Design the tray that holds jewellery and small tools in an ultrasonic bath. A wire frame carries it. Heights are from the tank's floor, distances from the tank's centre.

- Contents: an object of 100 x 90 mm lying flat; 10 N spread over the floor. Nothing thicker than 3 mm may slip out.
- Ultrasound must pass through, and water must drain when the tray is lifted.
- Top hoop: 2.8 mm stainless 304 wire, 138 x 108 mm between wire centres, 50.5 mm up, inside corner radius 2.8 mm. It surrounds the tray and is joined to it.
- Four legs of the same wire, two against each short end, 25 mm either side of the middle. Their centres run from 62 mm out at 17.5 mm up to 64 mm out at 27 mm up, 12 degrees off vertical.
- Keep at least 8 mm above the tank's floor, which vibrates, and below the lid, 61 mm up.
- Hands reach in.
- Water and detergent to 70 °C.
- 20,000 a year.

Sound and water need many openings, and small parts need small ones. I use 0.5 mm stainless steel 304, which welds to the wire frame, with 3 mm holes at 4 mm pitch. They open 44% of each perforated field.

There are 1,504 holes, or 30 million a year, so a cluster punch makes them. The blank is a cross, folded up into four walls. Electropolishing then takes the burrs off every hole.

The floor measures 117 x 104 mm inside and sits 11 mm above the tank's. Across its short span, a row of 28 holes leaves 33 mm of steel: 10 N x 104 mm / 8 = 130 N mm, over 1.4 mm³, is 93 MPa, under half of this steel's yield. Heaped in the middle, the same load could reach yield.

The ends slope 12 degrees to lie flat on the legs. The walls are 40 mm high, so their edges end 0.9 mm below the top of the hoop and a hand meets round wire first. At least 5 mm along the top is unpunched, for welding to the hoop.

The walls stop short of each corner to clear the hoop's bends. The gap left is 2.8 mm, less than a hole.

The part in FreeCAD (millimetres):

```python
"""Basket tray.

z = 0 is the tray's underside, 11 mm above the tank's floor; RING_Z and TRAY_Z are heights above the bench.
"""

import math

import FreeCAD as App
import Part
from FreeCAD import Vector

WIRE = 2.8
RING_W, RING_D, RING_Z = 138, 108, 176
TRAY_Z, TRAY_H, TRAY_SLOPE = 136.5, 40, 12  # its ends slope to lie flat on the legs
TRAY_T, TRAY_R, TRAY_NOTCH, TRAY_HEEL = 0.5, 0.5, 2.25, 3
TRAY_LEAN = math.tan(math.radians(TRAY_SLOPE))
TRAY_X = (RING_W - (WIRE + TRAY_T) / math.cos(math.radians(TRAY_SLOPE))) / 2 - (RING_Z - TRAY_Z - TRAY_T / 2) * TRAY_LEAN  # to the middle of the walls, at the floor
TRAY_Y = (RING_D - WIRE - TRAY_T) / 2
TRAY_HEEL_X, TRAY_TOP_X = (TRAY_X + (z - TRAY_T / 2) * TRAY_LEAN - TRAY_NOTCH for z in (TRAY_HEEL, TRAY_H))
MESH, MESH_PITCH, MESH_UP = 3, 4, 19
MESH_X, MESH_Y, MESH_ROWS = 28, 24, 8  # holes along, across and up

X_AXIS, Z_AXIS = Vector(1, 0, 0), Vector(0, 0, 1)


def folded_section(x, top, slope):
    """The section, in XZ, of a sheet whose middle runs along the floor to x and up to top on both sides."""
    lean = math.radians(slope)
    middle = TRAY_R + TRAY_T / 2
    bend_x = x - middle * math.tan((math.pi / 2 - lean) / 2)
    bend_z = TRAY_T / 2 + middle
    faces = []
    for radius in (TRAY_R, TRAY_R + TRAY_T):
        out = radius - middle
        points = [(top + out * math.cos(lean), TRAY_H - out * math.sin(lean))]
        points += [(bend_x + radius * math.cos(a), bend_z + radius * math.sin(a))
                   for a in (-lean, -(math.pi / 2 + lean) / 2, -math.pi / 2)]
        left = [Vector(-px, 0, pz) for px, pz in points]
        right = [Vector(px, 0, pz) for px, pz in points[::-1]]
        faces.append([
            Part.LineSegment(left[0], left[1]),
            Part.Arc(left[1], left[2], left[3]),
            Part.LineSegment(left[3], right[0]),
            Part.Arc(right[0], right[1], right[2]),
            Part.LineSegment(right[2], right[3]),
        ])
    inner, outer = faces
    right_rim = Part.LineSegment(inner[-1].EndPoint, outer[-1].EndPoint)
    left_rim = Part.LineSegment(outer[0].StartPoint, inner[0].StartPoint)
    curves = inner + [right_rim] + outer[::-1] + [left_rim]
    return Part.Face(Part.Wire([curve.toShape() for curve in curves]))


def extrude_both(face, amount):
    """The face, drawn in XZ, extruded by the amount each way along Y."""
    return face.translated(Vector(0, -amount, 0)).extrude(Vector(0, 2 * amount, 0))


ends = extrude_both(folded_section(TRAY_X, TRAY_TOP_X + TRAY_NOTCH, TRAY_SLOPE), TRAY_Y - TRAY_NOTCH)
sides = extrude_both(folded_section(TRAY_Y, TRAY_Y, 0), RING_W / 2).rotated(Vector(), Z_AXIS, 90)
half = [(TRAY_HEEL_X, 0), (TRAY_HEEL_X, TRAY_HEEL), (TRAY_TOP_X, TRAY_H)]
outline = [Vector(x, 0, z) for x, z in half + [(-x, z) for x, z in half[::-1]]]
trim = extrude_both(Part.Face(Part.makePolygon(outline + outline[:1])), RING_D / 2)
tray = sides.common(trim).fuse(ends).removeSplitter()

fields = [(App.Placement(), MESH_X, MESH_Y)]
for angle, reach, slope, columns in ((0, TRAY_Y, 0, MESH_X), (90, TRAY_X, TRAY_SLOPE, MESH_Y)):
    wall = App.Placement(Vector(0, reach, TRAY_T / 2), App.Rotation(X_AXIS, 90 - slope))
    up = App.Placement(Vector(0, MESH_UP, 0), App.Rotation())
    for turn in (0, 180):
        fields.append((App.Placement(Vector(), App.Rotation(Z_AXIS, angle + turn)) * wall * up, columns, MESH_ROWS))
punch = Part.makeCylinder(MESH / 2, 4 * TRAY_T, Vector(0, 0, -2 * TRAY_T))

holes = []
for field, columns, rows in fields:
    for i in range(columns):
        for j in range(rows):
            at = Vector((i - (columns - 1) / 2) * MESH_PITCH, (j - (rows - 1) / 2) * MESH_PITCH, 0)
            holes.append(punch.transformed((field * App.Placement(at, App.Rotation())).toMatrix()))

result = tray.cut(Part.makeCompound(holes))
Part.show(result)
```
